Design the plate above a delivery robot's wheels. Datum: robot axis, +y rearward.

Below:
- posts (±175, ±105), spigots 9.8, M6
- guide shafts (±127, ±45), spigots 7.8, M5; the wheels slide on them by ball bushes
- spring seats (±127, 0), M6, each pushing up with up to 320 N

Above:
- posts (±122, −68), (±140, 120), spigots 9.8, M6
- scanner (0, −188), M3 on a 44 square
- boards 190 x 100 at (0, 114) and 130 x 70 at (0, −20), M3 holes 5 from their edges, the long one also at mid-length
- resistor (165, 15), M4, 92 apart along y
- light ring (±110, ±180) and bumper (±60, −204), (±160, −140), M4
- skirt lugs, lying on the plate at the bumper's points (24 wide) and the ring's rear ones (16 wide); they grow wider and thicker outward

All spigots are 2.5 long, and their screws have flanges, 13.6 wide on M6 and 11.8 on M5. Motor leads rise at (±95, 20), other cables near the middle and rear; a 13 mm hose passes at (86, 176). Stay within radius 224. Indoors; 1,500 yearly.

Nearly everything here is a hole in the right place, so the deck is one flat laser-cut disc, 3 mm aluminium, radius 222, with no bends.

The spring seats decide the thickness. Each pushes up midway between two shaft screws 90 apart: 320 x 90 / 4 = 7.2 N m. The 60 mm outward from the cable opening, less the 6.6 hole, see about 90 MPa; 5052-H32 yields at about 190.

Posts and shafts locate by their spigots in 10 and 8 mm holes, 0.2 larger than the spigots, so the screws only clamp; their flanges span the holes. For the ball bushes this play is too coarse: the shafts' screws are tightened last, with the wheels run up and down, so that the bushes set the shafts parallel. The M4 points get holes for press-in nuts and the boards' points holes for press-in standoffs, because 3 mm is little for threads in aluminium. Two 32 x 62 openings pass the motor leads and two of 120 x 36 the other cables, all with 12 mm corners that take rubber edging. Pairs of slots hold cable ties. The rim has six notches, from 7 mm outside the screws, which clear the skirts' lugs where they thicken.

The part in build123d (millimetres):

```python
"""Deck."""

from math import cos, radians, sin
from build123d import *

CLEAR = {2: 2.4, 3: 3.4, 3.5: 4, 4: 4.5, 5: 5.5, 6: 6.6}  # screw: clearance hole
LUG_W, LUG_SEAT = 16, 6
LOW_LUGS = [(60, 204), (160, 140)]
HIGH_LUG = (110, 180)
BUMPER_LUG = (24, 9)
LIDAR_Y = -188
PLATE = 3
DECK_R = 222
PILOT_D = 10
STANDOFF_AT, SLOT_POSTS = (175, 105), [(122, -68), (140, 120)]
CLINCH = {4: (5.4, 7.9, 2), 5: (6.4, 8.7, 2)}  # shank, body, height
STANDOFF_D = {3: 4.2, 4: 7.1}
GUIDE_X = 127
GUIDE_Y = 45
GUIDE_PILOT = 8
LIDAR_HOLES = 44
RESISTOR_AT = (165, 15)
RESISTOR_HOLES = 92
BOARD_EDGE = 5
POWER_BOARD = (190, 100)
POWER_Y = 114
MOTION_BOARD, MOTION_Y = (130, 70), -20
SPOUT_R = 195.8
SPOUT_BEARING = 64
HOSE_HOLE = 14
SMALL_WAY, LARGE_WAY, WAY_R = (32, 62), (120, 36), 12
DECK_WAYS = {SMALL_WAY: [(95, 20), (-95, 20)], LARGE_WAY: [(0, 42), (0, 188)]}
DECK_TIES = [(95, -45, 90), (-95, -45, 90), (20, -130, 90), (20, 10, 90), (-30, 130, 90), (-165, -20, 0)]


def polar(r, angle):
    return r * cos(radians(angle)), r * sin(radians(angle))


def both(*points):
    """Each point and its twin on the other side of the robot."""
    return [(side * p[0], *p[1:]) for p in points for side in (1, -1)]


def four(x, y):
    return both((x, -y), (x, y))


BUMPER_SCREWS = both(*[(x, -y) for x, y in LOW_LUGS])


def tie_slots(ties):
    with BuildSketch() as slots:
        with Locations(*[Location((x, y), heading) for x, y, heading in ties]), GridLocations(0, 9, 1, 2):
            SlotOverall(8, 3)
    return slots.sketch


def cable_ways(ways):
    with BuildSketch() as openings:
        for size, places in ways.items():
            with Locations(*places):
                RectangleRounded(*size, WAY_R)
    return openings.sketch


def round_holes(*sets):
    """Holes from pairs of a diameter and its places."""
    with BuildSketch() as holes:
        for d, places in sets:
            with Locations(*[p[:2] for p in places]):
                Circle(d / 2)
    return holes.sketch


def grid(x, y, across, along):
    return [(x + u, y + v) for u, v in four(across / 2, along / 2)]


def board_holes(size, y=0):
    """A screw at each corner, and two more in the middle of a long board."""
    corners = grid(0, y, size[0] - 2 * BOARD_EDGE, size[1] - 2 * BOARD_EDGE)
    return corners + [(0, v) for _, v in corners[::2] if size[0] > 150]


GUIDES = four(GUIDE_X, GUIDE_Y)
SPOUT_AT = polar(SPOUT_R, SPOUT_BEARING)


def lug_notches(points, width=LUG_W):
    with BuildSketch() as notches:
        with Locations(*[(x, y + y / abs(y) * (LUG_SEAT + 31)) for x, y in points]):
            RectangleRounded(width + 12, 60, 2)
    return notches.sketch


LIDAR_SCREWS = grid(0, LIDAR_Y, LIDAR_HOLES, LIDAR_HOLES)
DECK_BOARD_HOLES = board_holes(POWER_BOARD, POWER_Y) + board_holes(MOTION_BOARD, MOTION_Y)
RESISTOR_SCREWS = [(RESISTOR_AT[0], RESISTOR_AT[1] + s * RESISTOR_HOLES / 2) for s in (1, -1)]
DECK_NUTS = four(*HIGH_LUG) + RESISTOR_SCREWS + BUMPER_SCREWS

with BuildPart() as deck:
    with BuildSketch():
        Circle(DECK_R)
        add(lug_notches(both(HIGH_LUG)) + lug_notches(BUMPER_SCREWS, BUMPER_LUG[0]), mode=Mode.SUBTRACT)
        add(cable_ways(DECK_WAYS), mode=Mode.SUBTRACT)
        add(tie_slots(DECK_TIES), mode=Mode.SUBTRACT)
        add(round_holes((PILOT_D, four(*STANDOFF_AT) + both(*SLOT_POSTS)), (GUIDE_PILOT, GUIDES), (CLEAR[6], both((GUIDE_X, 0))), (CLEAR[3], LIDAR_SCREWS),
                        (CLINCH[4][0], DECK_NUTS), (STANDOFF_D[3], DECK_BOARD_HOLES), (HOSE_HOLE, [SPOUT_AT])), mode=Mode.SUBTRACT)
    extrude(amount=PLATE)

result = deck.part
```
